Behind a robot's elbow is the opening through which the forearm's motor and belt are serviced. It needs a cover that keeps splash out and withstands knocks.

The seat is flat. Measure u upward along it and v across from its middle, positive to the left as seen from behind the robot. It is 136 mm wide, with straight sides from u = −12 to about 160, and closes in an arch at u = 238. M4 threads are at (10, 0), (57, ±62), (141, ±62) and (222, 0).

A cast stop fills the lower corner where u is below 23 and v above 41; the cover must not touch it. The lower arm swings past on that side, 70 mm from the middle, so nothing may stand wider than the seat. Spare cable is stowed behind the seat: leave at least 40 mm of depth at u = 100 and 55 mm at u = 140.

Cable needs depth in the upper half only, so the cover is a wedge. From a thin lower end it rises at about 22° to 68 mm near u = 143, then slopes down to the arch. Inside, that gives about 46 mm at u = 100 and 62 mm at u = 140. The sides lean inward as they rise, which keeps them clear of the arm and lets the pattern leave the sand.

I cast it in A356 with a 4 mm wall and face the rim. At the seat it is 136 mm wide and about 249 mm long.

The lower corner is notched round the stop with about 2 mm to spare, and the wall follows the notch so that the cover stays closed there.

Six M4 × 16 screws bear 9 mm above the seat, in 8 mm counterbores. Five have bosses; the lowest goes through the solid thin end.

The model, in build123d:

```python
"""Rear cover."""

import math
from typing import NamedTuple
from build123d import *

DRAFT = 1.2
STOCK = 2.5
COVER_WALL = 4
THREAD = {3: (0.5, 2.5, 3.4, 5.5, 2.5), 4: (0.7, 3.3, 4.5, 7, 3), 5: (0.8, 4.2, 5.5, 8.5, 4), 6: (1, 5, 6.6, 10, 5),
          8: (1.25, 6.8, 9, 13, 6), 10: (1.5, 8.5, 11, 16, 8), 12: (1, 11, 12.5, 18, 10)}
SEAT_D = {4: 8, 5: 9.5, 6: 11, 8: 15, 10: 18, 16: 32}  # counterbores and spot faces
ELBOW_R = 76
ELBOW_HALF = 68
SEAM_TILT = 30
REAR_STOP_Y, REAR_STOP_END, NOTCH_GAP = 42, 23, 2
BACK_BASE, BACK_PEAK, BACK_START = (160.5, 77.5), (103, 40, 41, 68), -12  # arches of the rear cover


def polar(radius, angle, centre=(0, 0)):
    return (centre[0] + radius * math.cos(math.radians(angle)), centre[1] + radius * math.sin(math.radians(angle)))


def corners(width, height, centre=(0, 0)):
    return [(centre[0] + i * width / 2, centre[1] + k * height / 2) for i, k in ((1, 1), (-1, 1), (-1, -1), (1, -1))]


def above(z, at=(0, 0)):
    return Plane((*at, z), x_dir=(1, 0, 0), z_dir=(0, 0, 1))


class Bolts(NamedTuple):
    """A pattern of screws. face is the tapped face, looking toward the heads; grip is what lies under a head;
    wall is the thickness that is tapped right through, or 0 for blind holes."""
    face: Plane
    spots: list
    size: int
    length: float
    grip: float
    wall: float = 0

    @property
    def thread_depth(self):
        return self.wall or math.ceil(self.length - self.grip + 1.5 * THREAD[self.size][0])

    @property
    def drill_depth(self):
        return self.wall or self.thread_depth + math.ceil(2 * THREAD[self.size][0])

    def on(self, face):
        return self._replace(face=face)

    def places(self, rise=0.0):
        return [self.face.location * Pos(u, v, rise) for u, v in self.spots]


SEAM = Plane((polar(ELBOW_R, 180 - SEAM_TILT)[0], 0, polar(ELBOW_R, 180 - SEAM_TILT)[1]),
             x_dir=(math.sin(math.radians(SEAM_TILT)), 0, math.cos(math.radians(SEAM_TILT))),
             z_dir=(-math.cos(math.radians(SEAM_TILT)), 0, math.sin(math.radians(SEAM_TILT))))
BACK_BOLTS = Bolts(SEAM, [(10, 0), *corners(84, 124, (99, 0)), (222, 0)], 4, 16, 9)


def turned(profile):
    """A solid about z from (radius, z) corners; a third number rounds that corner."""
    with BuildPart() as part:
        with BuildSketch(Plane.XZ):
            add(outline(profile))
        revolve(axis=Axis.Z)
    return part.part


def outline(points):
    """A face from (u, v) corners; a third number rounds that corner."""
    with BuildSketch() as sketch:
        with BuildLine():
            Polyline([p[:2] for p in points], close=True)
        make_face()
        for u, v, radius in (p for p in points if len(p) > 2):
            fillet(sketch.vertices().sort_by_distance((u, v, 0))[0], radius)
    return upward(sketch.sketch)


def upward(sketch):
    face = sketch.faces()[0]
    return face if face.normal_at().Z > 0 else -face


def drawn(face, plane, height, draft=DRAFT, edge=0.0):
    """face stands on plane and narrows by the draft; edge rounds its top. A negative height goes the other way."""
    solid = Solid.extrude_taper(face, (0, 0, abs(height)), draft) if draft else Solid.extrude(face, (0, 0, abs(height)))
    if edge:
        solid = solid.fillet(edge, solid.faces().sort_by(Axis.Z)[-1].edges())
    return (solid if height > 0 else solid.mirror(Plane.XY)).moved(plane.location)


def cut(*tools):
    add(list(tools), mode=Mode.SUBTRACT)


def hollow(outside, room):
    add(outside)
    cut(room)


def drill(bolts, counterbore=0.0, clear=0.0):
    """Clearance holes through the grip, with a counterbore that reaches clear above the seat of the head."""
    r = THREAD[bolts.size][2] / 2
    head = [(counterbore / 2, bolts.grip), (counterbore / 2, bolts.grip + clear), (0, bolts.grip + clear)] if counterbore else [(0, bolts.grip)]
    hole = turned([(0, -0.5), (r, -0.5), (r, bolts.grip), *head])
    cut(*(hole.moved(place) for place in bolts.places()))


def finished(part):
    return Part(part.part.solids())


def bossed(room, spots, boss, height):
    """The room of a cover, less the bosses of its screws."""
    with BuildPart() as inside:
        add(room)
        cut(*(Solid.make_cone(boss, boss + height * 0.03, height, above(-STOCK, at)) for at in spots))
    return inside.part


def stop_corner(grow=0.0):
    """The corner of the seam in which the rear stop stands."""
    u, v = REAR_STOP_END + grow, REAR_STOP_Y - 1 - grow
    return outline([(-60, v), (u, v, grow) if grow else (u, v), (u, 2 * ELBOW_HALF), (-60, 2 * ELBOW_HALF)])


def arch(start, centre, rise, half):
    with BuildSketch() as sketch:
        with BuildLine():
            Polyline((centre, half), (start, half), (start, -half), (centre, -half))
            EllipticalCenterArc((centre, 0), rise, half, -90, arc_size=180)
        make_face()
    return upward(sketch.sketch)


def back_shape(wall=0.0):
    """A wedge that tapers from the slanted seam to the flat back of the elbow."""
    centre, rise, half, height = BACK_PEAK
    start = BACK_START + 8 * wall
    slope = math.atan2(height - 4, centre + rise - BACK_START)
    with BuildPart() as wedge:
        loft([arch(start, BACK_BASE[0] + 1, BACK_BASE[1] + 2 - 1.6 * wall, ELBOW_HALF + 1 - 1.1 * wall).moved(Pos(0, 0, -STOCK)),
              arch(start + 6, centre - 1, rise - 1.5 - 1.6 * wall, half - 1 - 1.1 * wall).moved(Pos(0, 0, height + 2))], ruled=True)
        split(bisect_by=Plane((BACK_START, 0, 4 - 1.1 * wall), z_dir=(-math.sin(slope), 0, math.cos(slope))), keep=Keep.BOTTOM)
        if not wall:
            back = wedge.faces().sort_by_distance((40, 0, 60))[0]
            fillet([e for e in back.edges() if e.center().X > 0], 5)
    return wedge.part


def back_casting():
    with BuildPart() as outside:
        add(back_shape())
        cut(drawn(stop_corner(NOTCH_GAP + 1), above(24), -24 - STOCK - 1, 2))
    with BuildPart() as room:
        add(bossed(back_shape(COVER_WALL), BACK_BOLTS.spots[1:], 7.5, 60))
        cut(drawn(stop_corner(NOTCH_GAP + COVER_WALL + 1), above(-STOCK - 1), 30, 0))
    return outside.part, room.part


with BuildPart() as cover:
    hollow(*back_casting())
    split(bisect_by=Plane.XY)
    drill(BACK_BOLTS.on(Plane.XY), SEAT_D[4], 40)

result = finished(cover)
```
